The link carries a cleanroom robot's forearm. Datum: shoulder axis (along y) at the arm's middle plane; x runs to the elbow axis at 810 mm, z up.

- Shoulder reducer: output face y = −101, eight M10 on a 100 circle, spigot 64, 8 mm pin at z = −50. Its fixed body is 194 across from y = −36 to −70, then 158 to −96.
- Elbow reducer: face y = −67, eight M8 on 64, spigot 40, pin at z = −32. Body 150 across from y = −10 to −39, then 121 to −62.
- The forearm folds past within y = ±65; keep that clear from x = 150 to 650.
- Behind the shoulder stands the upright motor that turns the arm. It and its pad reach y = −112, between 165 and 325 from the shoulder axis, and the link swings past them.
- Shoulder buffers, 22 across, from y = −36 to −54, sit 120 from the axis, 26° below rearward and 70° below forward. Stop at −186° and +66°, down positive.
- Elbow buffer: 32 across, from y = −10 to −28, on the forearm's centre line, 104 from the axis; stop the forearm at −138° and +164° from the link's line, down positive.
- Zeroing gauges push a feeler toward −y into a notch in the link. The shoulder's stands 128 from the axis, 61° above rearward, and meets its notch with the link at −110°. The elbow's stands 100 from the axis, 70° above the forearm's line, and meets its notch with the forearm at −90°.

Peak torques: 1,600 Nm shoulder, 600 elbow. Weight loads the shoulder motor. Conduit clips and an earth stud outside take M5. Yearly need: 300.

Weight counts and the shape is hollow and bowed, so I cast it in A356 aluminium in sand; 300 a year does not pay for metal dies.

Each end is a cup that reaches over its reducer, bored 198 and 154 mm for 2 mm of clearance all round. The screws go in from outside, through a pocket, onto a web 16 mm thick. Eight M10 at 36 kN hold 8 × 36 kN × 0.05 m × 0.15 = 2,160 Nm by friction, above the 1,600. Their washers, 20 mm across, press on the web with about 165 MPa, so the casting is treated to T6 before it is machined.

Between the cups the shank swings out to about y = −110 or further, clear of the folding forearm. Where it passes the upright motor it lies at −118 or further, at least 5 mm clear. At mid-length it is a closed box about 61 × 115 mm with walls of 9 to 10 mm. The full 1,600 Nm would stress it to about 25 MPa. Two holes on the inner side let the core out.

Cast cams meet the buffers, and the shoulder cam's lower face is milled. As drawn, the elbow buffer passes the cast outside of its cup with only 1 mm to spare, which a sand casting's tolerance can use up. Before the part is made, that outside must come down from 174 to 172 mm across; this gives 2 mm, as at the shoulder, and leaves a wall of 9. The model below still has 174 mm. Five faced pads outside take four conduit clips and an earth stud.

The part in build123d (millimetres):

```python
"""Link."""

import math
from bisect import bisect
from collections import namedtuple
from functools import cache
from itertools import accumulate
from build123d import *

LINK_LENGTH = 810
LIMITS = {"A1": (-170, 170), "A2": (-185, 65), "A3": (-137, 163), "A4": (-185, 185), "A5": (-120, 120), "A6": (-350, 350)}
ZEROING = {"A1": 0, "A2": -110, "A3": -90}  # joint angles at which each zeroing gauge stands over its notch; A2 is the shoulder, A3 the elbow
STOCK = 3  # on the machined faces of castings
LEAD_IN = 0.5
PITCH = {3: 0.5, 4: 0.7, 5: 0.8, 6: 1, 8: 1.25, 10: 1.5, 12: 1.75, 16: 2}
TAP_DRILL = {3: 2.5, 4: 3.3, 5: 4.2, 6: 5, 8: 6.8, 10: 8.5, 12: 10.2, 16: 14}
CLEAR = {3: 3.4, 4: 4.5, 5: 5.5, 6: 6.6, 8: 9, 10: 11, 16: 17.5}
POINT = 0.3  # length of a drill's point, in diameters
WAYS = {"+X": (1, 0, 0), "-X": (-1, 0, 0), "+Y": (0, 1, 0), "-Y": (0, -1, 0), "+Z": (0, 0, 1), "-Z": (0, 0, -1)}
MIDDLE = ((0, 0),)
DRAFT = 0.02


def face(way, x=0, y=0, z=0):
    """The plane through a point that looks the given way. Its x is the piece's x, or the piece's y on an end face."""
    return Plane((x, y, z), x_dir=(0, 1, 0) if "X" in way else (1, 0, 0), z_dir=WAYS[way])


def polar(radius, angle):
    return radius * math.cos(math.radians(angle)), radius * math.sin(math.radians(angle))


def bolt_circle(diameter, count, start=None):
    return [polar(diameter / 2, (180 / count if start is None else start) + 360 * k / count) for k in range(count)]


def both(size):
    return -size, size


def radial(at, radius, angle, height=0):
    """The plane on a drum about at's z that looks outward; its x runs along the drum."""
    out = at.x_dir * polar(1, angle)[0] + at.y_dir * polar(1, angle)[1]
    return Plane(at.origin + out * radius + at.z_dir * height, x_dir=at.z_dir, z_dir=out)


def outline(points):
    """A flat face through corners (x, y), or (x, y, radius) where they are rounded."""
    flat = Face(Wire.make_polygon([p[:2] for p in points]))
    for x, y, radius in (p for p in points if len(p) == 3):
        flat = flat.fillet_2d(radius, [flat.vertices().sort_by_distance((x, y, 0))[0]])
    return flat if flat.normal_at().Z > 0 else -flat


def oblong(x0, x1, y0, y1, radius=0):
    return [(x, y, radius) if radius else (x, y) for x, y in ((x0, y0), (x1, y0), (x1, y1), (x0, y1))]


def revolved(profile, at=Plane.XY):
    """A profile (radius, height) revolved about the plane's z."""
    return Solid.revolve(outline(profile).moved(Plane.XZ.location), 360, Axis.Z).moved(at.location)


def extruded(points, low, high, at=Plane.XY):
    return Solid.extrude(outline(points), (0, 0, high - low)).moved(at.location * Pos(0, 0, low))


def ring(outside, bore, low, high, at=Plane.XY):
    return revolved(oblong(bore / 2, outside / 2, low, high), at)


def rod(d, low, high, at=Plane.XY, x=0, y=0):
    return Solid.make_cylinder(d / 2, high - low).moved(at.location * Pos(x, y, low))


def cut(*solids):
    add(list(solids), mode=Mode.SUBTRACT)


class Bore(namedtuple("Bore", "name at d depth over spots fit island cored", defaults=(0, MIDDLE, False, 0, 0))):
    """A round seat, counterbore or faced pad. A fit has a lead-in; island stays standing; cored is the opening that is there before."""

    def solids(self):
        r = self.d / 2
        mouth = [(r, -LEAD_IN), (r + LEAD_IN, 0)] if self.fit else [(r, self.over)]
        tool = revolved([(self.island / 2, -self.depth), (r, -self.depth), *mouth, (self.island / 2, mouth[-1][1])])
        return [tool.moved(at) for at in places(self)]


class Flat(namedtuple("Flat", "name at box radius depth over", defaults=(0,))):
    """A milled face or pocket: box is x0, x1, y0, y1, with round corners."""

    def solids(self):
        return [extruded(oblong(*self.box, self.radius), -self.depth, self.over, self.at)]


class Drilled(namedtuple("Drilled", "name at d depth spots over", defaults=(MIDDLE, 0))):
    def solids(self):
        r = self.d / 2
        tool = revolved([(0, -self.depth - POINT * self.d), (r, -self.depth), (r, self.over), (0, self.over)])
        return [tool.moved(at) for at in places(self)]


class Tapped(Drilled):
    """A thread of size d, over a tap hole that goes three pitches deeper."""

    def pilot(self):
        return Drilled(self.name, self.at, TAP_DRILL[self.d], self.depth + 3 * PITCH[self.d], self.spots, self.over)

    def solids(self):
        hole, r = self.pilot(), self.d / 2
        tool = revolved([(0, -hole.depth - POINT * hole.d), (hole.d / 2, -hole.depth), (hole.d / 2, -self.depth), (r, -self.depth), (r, self.over), (0, self.over)])
        return [tool.moved(at) for at in places(self)]


class Reamed(Tapped):
    """An H7 hole, drilled a little smaller and deeper."""

    def pilot(self):
        return Drilled(self.name, self.at, round(self.d - (0.2 if self.d < 13 else 0.5), 1), self.depth + 1, self.spots, self.over)


class Sunk(Drilled):
    """A hole with a 90 degree countersink of twice its diameter."""

    def solids(self):
        cone = revolved([(0, -self.d), (self.d, 0), (0, 0)])
        return [hole + cone.moved(at) for hole, at in zip(super().solids(), places(self))]


class SunkThread(Sunk, Tapped):
    """A thread under such a countersink."""


class Notch(namedtuple("Notch", "name at start end depth over", defaults=(0,))):
    """A vee of 90 degrees along the plane's x, with the cutter's cone at each end."""

    def solids(self):
        half = [(0, -self.depth), (self.depth + self.over, self.over), (0, self.over)]
        vee = extruded([half[0], half[1], (-half[1][0], self.over)], self.start, self.end, Plane.YZ)
        cone = Solid.revolve(outline(half).moved(Plane.YZ.location), 180, Axis.Z)
        return [vee.fuse(cone.moved(Pos(self.start, 0)), cone.moved(Pos(self.end, 0) * Rot(0, 0, 180))).solid().moved(self.at.location)]


def toward(at, angle):
    """The same plane, with its x turned by the angle."""
    return Plane(at.location * Rot(0, 0, angle))


def places(feature, lift=0):
    return [feature.at.location * Pos(x, y, lift) for x, y in feature.spots]


def features(*listed):
    return {f.name: f for f in listed}


def machine(cuts):
    for feature in cuts.values():
        cut(*feature.solids())


def section(x, y0, y1, z0, z1, n, mid, slope, side):
    """The outline across X at x: y0 to y1 wide at height mid, z0 to z1 high. n: 2 an ellipse, 3 full, 6 nearly square; (above, below) if they differ. Both halves lean in from mid by slope, the draft."""
    y, half, edges = (y0 + y1) / 2, (y1 - y0) / 2, []
    for high, power in zip((z1 - mid, z0 - mid), n if isinstance(n, tuple) else (n, n)):
        if abs(high) < 1e-6:
            edges.append(Edge.make_line((x, y1, mid), (x, y0, mid)))
            continue
        lean = min(slope * abs(high), 0.6 * half)
        turns = [k * math.pi / 400 for k in range(401)]
        rise = [abs(math.sin(t)) ** (2 / power) if 0 < k < 400 else 0 for k, t in enumerate(turns)]
        fine = [Vector(x, y + (half - lean * r) * math.copysign(abs(math.cos(t)) ** (2 / power), math.cos(t)), mid + high * r) for t, r in zip(turns, rise)]
        run = [0, *accumulate((b - a).length for a, b in zip(fine, fine[1:]))]
        spots = [(bisect(run, s := run[-1] * k / 12) - 1, s) for k in range(1, 12)]
        points = [fine[0], *(fine[i] + (fine[i + 1] - fine[i]) * ((s - run[i]) / (run[i + 1] - run[i])) for i, s in spots), fine[-1]]
        ways = [Vector(0, -lean, way * high).normalized() * (run[-1] / 12) for way in (1, -1)]
        edges.append(Edge.make_spline(points, ways, parameters=list(range(13)), scale=False))
    return Wire([edges[side < 0], Edge.make_line((x, y0, mid), (x, y1, mid))] if side else edges)


def rounded(s, depth, how):
    """Rows that close the end s over depth: a "dome", a barrel about "y" or "z" (which narrows at its tip, for draft), or "flat" with an edge of that radius."""
    x, y0, y1, z0, z1, n, mid = s
    y, out = (y0 + y1) / 2, []
    for f in (0.12, 0.2, 0.3, 0.4, 0.5, 0.6, 0.7, 0.8, 0.87, 0.93, 0.97, 0.99, 1):
        fy, fz = {"dome": (f, f), "y": (1, f), "z": (f, 1 - (1 - f) ** 4 * 1.3), "flat": (1, 1)}[how]
        edge = abs(depth) * (1 - f) * (how == "flat")
        out.append((x + depth * (1 - math.sqrt(1 - f * f)), y + (y0 - y) * fy + edge, y + (y1 - y) * fy - edge, mid + (z0 - mid) * fz + edge, mid + (z1 - mid) * fz - edge, n, mid))
    return out


def even(rows):
    """Rows at even steps, on curves that pass through the given ones and never overshoot them: a loft through uneven sections bulges."""
    flat = [(*r[:5], *(r[5] if isinstance(r[5], tuple) else (r[5], r[5])), r[6]) for r in rows]
    steps = [math.hypot(b[0] - a[0], max(abs(v - u) for u, v in zip(a[1:5], b[1:5]))) for a, b in zip(flat, flat[1:])]
    rates = [[(v - u) / h for u, v in zip(a, b)] for a, b, h in zip(flat, flat[1:], steps)]
    slopes = [rates[0], *([2 * p * q / (p + q) if p * q > 0 else 0 for p, q in zip(a, b)] for a, b in zip(rates, rates[1:])), rates[-1]]
    out, count = [], min(max(round(sum(steps) / 15), 20), 40)
    for i in range(count):
        s, k = i * sum(steps) / (count - 1), 0
        while k < len(steps) - 1 and s > steps[k]:
            s, k = s - steps[k], k + 1
        t, h = s / steps[k], steps[k]
        r = [(1 + 2 * t) * (1 - t) ** 2 * a + t * (1 - t) ** 2 * h * p + t * t * (3 - 2 * t) * b + t * t * (t - 1) * h * q for a, b, p, q in zip(flat[k], flat[k + 1], slopes[k], slopes[k + 1])]
        out.append((*r[:5], (r[5], r[6]), r[7]))
    return out


def laid(rows, wall, start, end, past):
    rows = [(*r[:5], r[5] if len(r) > 5 else 2.5, r[6] if len(r) > 6 else (r[3] + r[4]) / 2) for r in rows]
    if wall:
        slope = lambda k, i: (rows[min(k + 1, len(rows) - 1)][i] - rows[max(k - 1, 0)][i]) / (rows[min(k + 1, len(rows) - 1)][0] - rows[max(k - 1, 0)][0])
        rows = [(r[0], *(r[i] + wall * math.hypot(1, slope(k, i)) * (1 if i % 2 else -1) for i in range(1, 5)), *r[5:]) for k, r in enumerate(rows)]
    for way, how in ((1, start), (-1, end)):
        first, rest = (rows[0], rows[1:]) if way > 0 else (rows[-1], rows[-2::-1])
        first = (first[0] + way * (wall if how else -past * bool(wall)), *first[1:])
        rows = ((rounded(first, way * max(how[0] - wall, 1), how[1]) if how else [first]) + rest)[::way]
    return even(rows)


def body(rows, wall=0.0, start=None, end=None, side=0, past=1.0, draft=1.5, at=Plane.XY):
    """A smooth solid along X through rows (x, y0, y1, z0, z1, n, mid); n and mid may be left off; mid = z0 (a flat bottom) is for solid bodies with square or dome ends only.
    start, end: (depth, "dome", "y", "z" or "flat") closes that end inside the first or last x, round or with an edge radius, and the next row lies further in than depth; None cuts it square and leaves it open.
    With wall: the room inside, which runs past an open end. side: 1 or -1 gives only what lies above or below mid; a room then reaches 1 past it, so that a half shell is the one less the other. at: where X, Y and Z lie."""
    rows = [(*r[:6], r[6] - side * bool(wall)) for r in laid(rows, wall, start, end, past)]
    near = [(rows[max(k - 1, 0)], rows[min(k + 1, len(rows) - 1)]) for k in range(len(rows))]
    steep = [min(math.hypot(1, max(abs(b[1] - a[1]), abs(b[2] - a[2])) / (b[0] - a[0])), 4) for a, b in near]
    return Solid.make_loft([at * section(*r, math.tan(math.radians(draft)) * s, side) for r, s in zip(rows, steep)])


def drafted(points, low, high, at, slope=DRAFT):
    """A block on a convex outline that narrows both ways from the plane, which is the mould's parting."""
    xs, ys = [p[0] for p in points], [p[1] for p in points]
    cx, cy, w, h = (max(xs) + min(xs)) / 2, (max(ys) + min(ys)) / 2, (max(xs) - min(xs)) / 2, (max(ys) - min(ys)) / 2
    level = lambda z: [(cx + (p[0] - cx) * (1 - slope * abs(z) / w), cy + (p[1] - cy) * (1 - slope * abs(z) / h), *p[2:]) for p in points]
    return Solid.make_loft([outline(level(z)).outer_wire().moved(at.location * Pos(0, 0, z)) for z in sorted({low, 0, high})], ruled=True)


def ridged(solid, low, high, half, at=Plane.XY):
    """Cuts a solid off at low and high along the plane's z, with draft: each end rises from y = half to a ridge on the parting, y = 0."""
    ends = [(y, z + way * DRAFT * (half - abs(y))) for z, way in ((low, -1), (high, 1)) for y in (400 * way, 0, -400 * way)]
    return (solid & extruded(ends, -900, 900, Plane(at.origin, x_dir=at.y_dir, z_dir=at.x_dir))).solid()


def blended(one, other, radius):
    """Two bodies joined, with a fillet where they meet."""
    whole = (one + other).solid()
    return whole.fillet(radius, [e for e in whole.edges() if all(s.shell().distance_to(e @ 0.5) < 0.01 for s in (one, other))]).solid()


Cycloid = namedtuple("Cycloid", "flange thick pilot barrel length circle screw out_circle out_screw spigot bore ratio")
LARGE_GEAR = Cycloid(194, 24, 156, 158, 65, 176, 10, 100, 10, 64, 45, 36)
ELBOW_GEAR = Cycloid(150, 21, 110, 121, 57, 136, 8, 64, 8, 40, 12, 100)
Stop = namedtuple("Stop", "root tip free relief buffer")
MAIN_STOP, ELBOW_STOP = Stop(20, 16, 26, 42, 22), Stop(14, 14, 14, 38, 32)
BUFFER_HEIGHT = 18
OVERRUN = 1
NOTCH_DEPTH = 2
DOWEL, DOWEL_SUNK = 8, 10  # a cycloidal carrier is centred by its spigot and clocked by a diamond pin; its screws carry the torque
WEB = 16  # under the heads of the carriers' screws
FILLET = 3  # where the cams and the plug's boss meet a cast wall


def dowel_spot(gear, side=1):
    """On the casting's seat, or with side -1 on the carrier that faces it."""
    return [(0, side * gear.out_circle / 2)]


A2_SEAT = -36
A2_STOP_R, A2_BUFFERS, A2_GAUGE = 120, (26, 110), (128, -61)
A3_SEAT, A3_STOP_R, A3_GAUGE = -10, 104, (100, 70)
A3_STOP_LEAD = math.degrees(math.asin(ELBOW_STOP.buffer / 2 / A3_STOP_R)) + OVERRUN
CAM_TOP, CAM_UNDER = (-A2_STOP_R * math.sin(math.radians(limit + way * OVERRUN + pin)) + way * MAIN_STOP.buffer / 2 for limit, pin, way in zip(LIMITS["A2"], A2_BUFFERS, both(1)))
SHOULDER_WEB, ELBOW_WEB = A2_SEAT - LARGE_GEAR.length, A3_SEAT - ELBOW_GEAR.length
LINK_OUTSIDE, CORE_HOLE, CORE_HOLES = -172, 36, ((233, -125), (609, -117))
LINK_PADS = {name: face("-Y", x, y, -20) for name, x, y in (("clip 1", 290, -178.5), ("clip 2", 420, -178.5), ("clip 3", 550, -176.5), ("clip 4", 670, -171.5), ("earth stud", 485, -177.5))}
HUB_PLUG = radial(face("+Y", LINK_LENGTH, -54), 89.5, -140)
Hub = namedtuple("Hub", "name x radius rim knee end web gear pocket")
SHOULDER_HUB = Hub("shoulder", 0, 107, A2_SEAT - 2, -104, 78, SHOULDER_WEB, LARGE_GEAR, 61)
ELBOW_HUB = Hub("elbow", LINK_LENGTH, 87, A3_SEAT - 2, -66, 57, ELBOW_WEB, ELBOW_GEAR, 42)
LINK_ROWS = [(0, -160, -84, -76, 76, 3, 0), (70, -166, -92, -80, 80, 3.5, 0), (150, -176, -116, -73, 73, 4, 0), (240, -180, -122, -65, 65, 4.5, 0), (380, -181, -120, -58, 58, 4.5, 0),
             (540, -179, -117, -55, 55, 4.5, 0), (640, -176, -112, -57, 57, 4.5, 0), (710, -170, -92, -61, 61, 4, 0), (765, -164, -62, -62, 62, 3.2, 0), (810, -158, -56, -56, 56, 2.6, 0)]
LINK_ROOM = [(30, -157, -125, -40, 40, 3, 0), (90, -160, -124, -56, 56, 3.5, 0), (160, -167, -126, -61, 61, 4, 0), (240, -171, -132, -55, 55, 4, 0), (380, -172, -129, -48, 48, 4, 0),
             (540, -170, -126, -45, 45, 4, 0), (640, -167, -122, -47, 47, 4, 0), (710, -161, -103, -48, 48, 3.5, 0), (760, -156, -92, -40, 40, 3, 0), (795, -152, -90, -28, 28, 3, 0)]


def hub_cuts(hub):
    """The cup over a reducer, and the pocket from which its carrier is screwed"""
    inside, outside, gear = lambda y: face("+Y", hub.x, y), lambda y: face("-Y", hub.x, y), hub.gear
    return (
        Flat(f"{hub.name} rim", inside(hub.rim), (*both(hub.radius + 2), *both(hub.radius + 2)), 1, 0, 6),
        Bore(f"{hub.name} cup", inside(hub.rim), gear.flange + 4, gear.thick + gear.screw, cored=gear.barrel),
        Bore(f"{hub.name} carrier seat", inside(hub.web), gear.barrel - 4, 0, STOCK + 1),
        Bore(f"{hub.name} spigot seat", inside(hub.web), gear.spigot, 5, fit=True),
        Drilled(f"{hub.name} carrier screws", inside(hub.web), CLEAR[gear.out_screw], WEB + 5, bolt_circle(gear.out_circle, 8)),
        Reamed(f"{hub.name} dowel", inside(hub.web), DOWEL, DOWEL_SUNK, dowel_spot(gear)),
        Bore(f"{hub.name} cover seat", outside(LINK_OUTSIDE), 2 * hub.end + 10, 0, 6, cored=2 * hub.pocket),
        Bore(f"{hub.name} screw seats", outside(hub.web - WEB), 2 * gear.out_screw + 1, 0, STOCK + 1, bolt_circle(gear.out_circle, 8)),
        Tapped(f"{hub.name} cover screws", outside(LINK_OUTSIDE), 4, 9, bolt_circle(hub.end + hub.pocket, 4)),
    )


LINK_CUTS = features(
    *hub_cuts(SHOULDER_HUB),
    *hub_cuts(ELBOW_HUB),
    *(Bore(f"plug seat {k}", face("+Y", x, y), CORE_HOLE + 8, 0, 8, cored=30) for k, (x, y) in enumerate(CORE_HOLES, 1)),
    *(Bore(f"core hole {k}", face("+Y", x, y), CORE_HOLE, 10, cored=30) for k, (x, y) in enumerate(CORE_HOLES, 1)),
    SunkThread("hub plug", HUB_PLUG, 8, 14),
    Tapped("spare threads", face("+Y", LINK_LENGTH, ELBOW_HUB.rim - 3), 4, 7, [polar(98, a) for a in (-170, -164)], 1),
    Flat("cam face", face("+Y", y=SHOULDER_HUB.rim), (SHOULDER_HUB.radius + 0.5, 150, -CAM_UNDER, 24), 10.5, BUFFER_HEIGHT),
    Notch("A2 notch", toward(face("+Y", y=SHOULDER_HUB.rim - 4), 180 - A2_GAUGE[1] - ZEROING["A2"]), A2_GAUGE[0] - 6, A2_GAUGE[0] + 16, NOTCH_DEPTH, 2),
    Notch("A3 notch", toward(face("+Y", LINK_LENGTH, ELBOW_HUB.rim - 4), ZEROING["A3"] - A3_GAUGE[1]), A3_GAUGE[0] - 4, A3_GAUGE[0] + 18, NOTCH_DEPTH, 2),
    *(Bore(f"{name} seat", at, 20 if "clip" in name else 34, 0, 5) for name, at in LINK_PADS.items()),
    *(Tapped(name, at, 5, 11) for name, at in LINK_PADS.items()),
)


def stop_cams():
    """What meets the buffers of A2 and A3"""
    at, ends = face("+Y", LINK_LENGTH), (LIMITS["A3"][0] - A3_STOP_LEAD, LIMITS["A3"][1] + A3_STOP_LEAD)
    sector = ring(2 * A3_STOP_R + 14, 2 * ELBOW_HUB.radius - 8, -50, 0, at) & extruded([(0, 0), *(polar(150, a) for a in ends)], -60, 10, at)
    return (drafted(oblong(SHOULDER_HUB.radius - 16, A2_STOP_R + 16, SHOULDER_HUB.rim - 36, SHOULDER_HUB.rim - 3, 3), -6, CAM_TOP, Plane.XY),
            ridged(sector.solid(), ELBOW_HUB.rim - 19, ELBOW_HUB.rim - 4, 62, at))


@cache
def link_form():
    form = body(LINK_ROWS)
    for hub, way in ((SHOULDER_HUB, "-X"), (ELBOW_HUB, "+X")):
        at = Plane((hub.x, 0, 0), x_dir=WAYS[way], z_dir=WAYS["+Y"])
        barrel = revolved([(0, hub.rim + 8), (hub.radius, hub.rim + 8), (hub.radius, hub.knee, 120), (hub.end - 2, LINK_OUTSIDE - 8), (0, LINK_OUTSIDE - 8)], at)
        form = blended(form, ridged(barrel, LINK_OUTSIDE - STOCK, hub.rim + STOCK, hub.radius, at), 12)
    for boss in (*stop_cams(), revolved([(0, -6), (22, -6), (11, 0), (0, 0)], HUB_PLUG)):
        form = blended(form, boss, FILLET)
    return form


@cache
def link_cores():
    """The shank's room with both pockets, and the two cups, with their prints"""
    cups = []
    with BuildPart() as room:
        add(body(LINK_ROOM))
        for x, y in CORE_HOLES:
            add(ridged(rod(CORE_HOLE - 2 * STOCK, -150, -60, face("+Y", x)), -145, y + 45, 20, face("+Y", x)))
        for hub in (SHOULDER_HUB, ELBOW_HUB):
            at, floor, mouth, step = face("+Y", hub.x), hub.web - WEB - STOCK, hub.gear.flange / 2 - 1, hub.rim - hub.gear.thick - 5
            add(ridged(revolved([(0, floor), (hub.pocket, floor, 2), (hub.pocket, -230), (0, -230)], at), -220, 0, hub.pocket, at))
            cup = revolved([(0, hub.web + STOCK), (hub.gear.barrel / 2 + 4, hub.web + STOCK, 3), (hub.gear.barrel / 2 + 6, step), (mouth, step, 3), (mouth, 70), (0, 70)], at)
            cups.append(ridged(cup, -200, hub.rim + 60, mouth, at))
    return room.part, *cups


@cache
def make_link():
    with BuildPart() as link:
        add(link_form())
        cut(*link_cores())
        machine(LINK_CUTS)
    return link.part


result = make_link()
```
